- Keeps trays from sliding sideways off a trolley, and guides them as they are lowered.
- It lies on a steel rail 75 wide and 1640 long. The rail's middle is 215 mm from the trolley's centre line.
- The trays are 430 wide and 50 high, and rest on the inner part of the same rail. They need 0.5 mm of play on each side.
- At least 35 mm of the rail's width must stay free under the tray.
- The operator grips the trays by their sides, so no more than 20 mm of their height may be covered.
- Load: a full tray thrown sideways when the trolley is swung, about 200 N.
- Indoors, scraped by trays all day; 400 a year.

A long straight edge on a steel rail calls for stock section, sawn and welded. I use S235 hollow section, 30 x 15 with a 2 mm wall, and 1640 long like the rail.

Laid flat it covers 15 mm of the tray's side, enough to hold it and low enough for fingers above. Its inner face stands 215.5 mm from the centre line, which gives the tray its 0.5 mm. That leaves 38 mm of rail to carry the tray. The outer face is still 7 mm inside the rail's edge, so there is a ledge for the weld.

The section's own 3 mm corner radius leads a tray in, so no edge has to be chamfered.

Solid bar of this size would weigh 3.7 kg more per lip: 286 mm² x 1640 mm of steel. For a 200 N shove that gains nothing.

The model, in build123d:

```python
"""Tray lip, drawn standing on end: z runs along the rail, x across it, and y is the lip's height. The origin is the middle of the section at one end, not the trolley's centre line."""

from build123d import *

def spot(way, level, u=0, v=0):
    """The point at that level along an axis; u and v are the other two coordinates in the order x, y, z."""
    return Vector({"X": (level, u, v), "Y": (u, level, v), "Z": (u, v, level)}[way[1]])


RUNNER = 1640
TRAY_LIP = (30, 15, 2)


def oblong(u, v, corner=0, at=(0, 0), turn=0):
    face = Face.make_rect(u, v)
    return Pos(*at) * Rot(Z=turn) * (face.fillet_2d(corner, face.vertices()) if corner else face)


def prism(sketch, axis, start, end, taper=0, edge=0):
    """The sketch (u, v) drawn along an axis from start to end, narrowing by taper, with its far edge rounded."""
    plane = {"X": Plane.YZ.offset(start), "Y": Plane.XZ.offset(-start), "Z": Plane.XY.offset(start)}[axis]
    face, way = plane * sketch, spot("+" + axis, end - start)
    if face.normal_at().dot(way) < 0:
        face = face.mirror(plane)
        face = face if face.normal_at().dot(way) > 0 else -face
    solid = Solid.extrude_taper(face, way, taper) if taper else Solid.extrude(face, way)
    return solid.fillet(edge, solid.faces().sort_by(Axis((0, 0, 0), way))[-1].edges()) if edge else solid


def pad(sketch, axis, start, end, taper=0, edge=0):
    add(prism(sketch, axis, start, end, taper, edge))


def box_section(u, v, wall):
    return oblong(u, v, 1.5 * wall).cut(oblong(u - 2 * wall, v - 2 * wall, wall / 2)).face()


section = TRAY_LIP
length = RUNNER

with BuildPart() as tube:
    pad(box_section(*section), "Z", 0, length)

result = tube.part
```
